Datum: the elbow pin; distances run along the forearm.
- One of two side plates of a small robot arm's forearm, on the side that has no drive.
- Turns on a 3 mm elbow screw at 0. The hand turns on a 3 mm screw at 80 mm.
- A cross web joins it to the opposite plate: two tabs, 7 x 3 mm, centred at 30.8 and 53.2 mm, and an M3 screw at 42 mm between them, all on the line through the pins.
- Hand and payload weigh 0.6 N at the wrist, and a levelling link adds up to 2.4 N of push along the forearm.
- That link moves in the same layer. Its pin line comes down to 12.7 mm above this one, and its lower edge hangs 4.1 mm below its own pins.
- Space between the neighbouring layers: 3.5 mm.
- Dry rooms; 400 a year.

The plate's job is to hold two pivots 80 mm apart and stay out of the levelling link's way. Laser-cut 3 mm MDF fits the 3.5 mm layer with 0.25 mm free on each side.

Even if the whole 0.6 N hung on this plate alone, the moment at the rear web slot would be 0.6 × 53 = 32 N mm. The board there is 10 mm deep less a 3.2 mm slot, and sees under 1 MPa.

It tapers from 11.6 mm at the elbow to 7 mm at the wrist, where 1.9 mm of board remains on either side of the hole. The elbow end is shifted 1.6 mm downward. Its upper edge then stands only 4.2 mm above the pin, and at least 4 mm stays open below the link.

Pivot and screw holes are all 3.2 mm. The tab slots have 0.2 mm of play.

CAD program (build123d, mm):

```python
"""Forearm right."""

from math import acos, atan2, cos, degrees, hypot, radians, sin
from build123d import *

T = 3                                   # sheet
PLAY = 0.2                              # of a tab in its slot, a nut in its pocket
CLEAR = 3.2
LINK = 80
FORE_WEB_AT = 42
WEB_TAB = 7
WEB_TAB_AT = 11.2


def step(point, length, angle):
    return point[0] + length * cos(radians(angle)), point[1] + length * sin(radians(angle))


def belt(*wheels):
    """The face inside a band laid anticlockwise round circles (x, y, r); a negative r is a hollow."""
    spans = []
    for (x0, y0, r0), (x1, y1, r1) in zip(wheels, wheels[1:] + wheels[:1]):
        out = degrees(atan2(y1 - y0, x1 - x0) - acos((r0 - r1) / hypot(x1 - x0, y1 - y0)))
        spans.append((Vector(step((x0, y0), r0, out)), Vector(step((x1, y1), r1, out))))
    with BuildSketch() as face:
        with BuildLine():
            for (start, end), (following, _) in zip(spans, spans[1:] + spans[:1]):
                Line(start, end)
                TangentArc(end, following, tangent=end - start)
        make_face()
    return face.sketch


def holes(d, *points):
    with Locations(*points):
        Circle(d / 2, mode=Mode.SUBTRACT)


def slots(length, width, *points, play=PLAY):
    """Windows for tabs, or a servo, of this size."""
    with Locations(*points):
        Rectangle(length + play, width + play, mode=Mode.SUBTRACT)


def forearm_holes():
    holes(CLEAR, (0, 0), (FORE_WEB_AT, 0), (LINK, 0))
    slots(WEB_TAB, T, (FORE_WEB_AT - WEB_TAB_AT, 0), (FORE_WEB_AT + WEB_TAB_AT, 0))


outline = belt((0, -1.6, 5.8), (LINK, 0, 3.5))
with BuildPart() as part:
    with BuildSketch():
        add(outline)
        forearm_holes()
    extrude(amount=T)

result = part.part
```
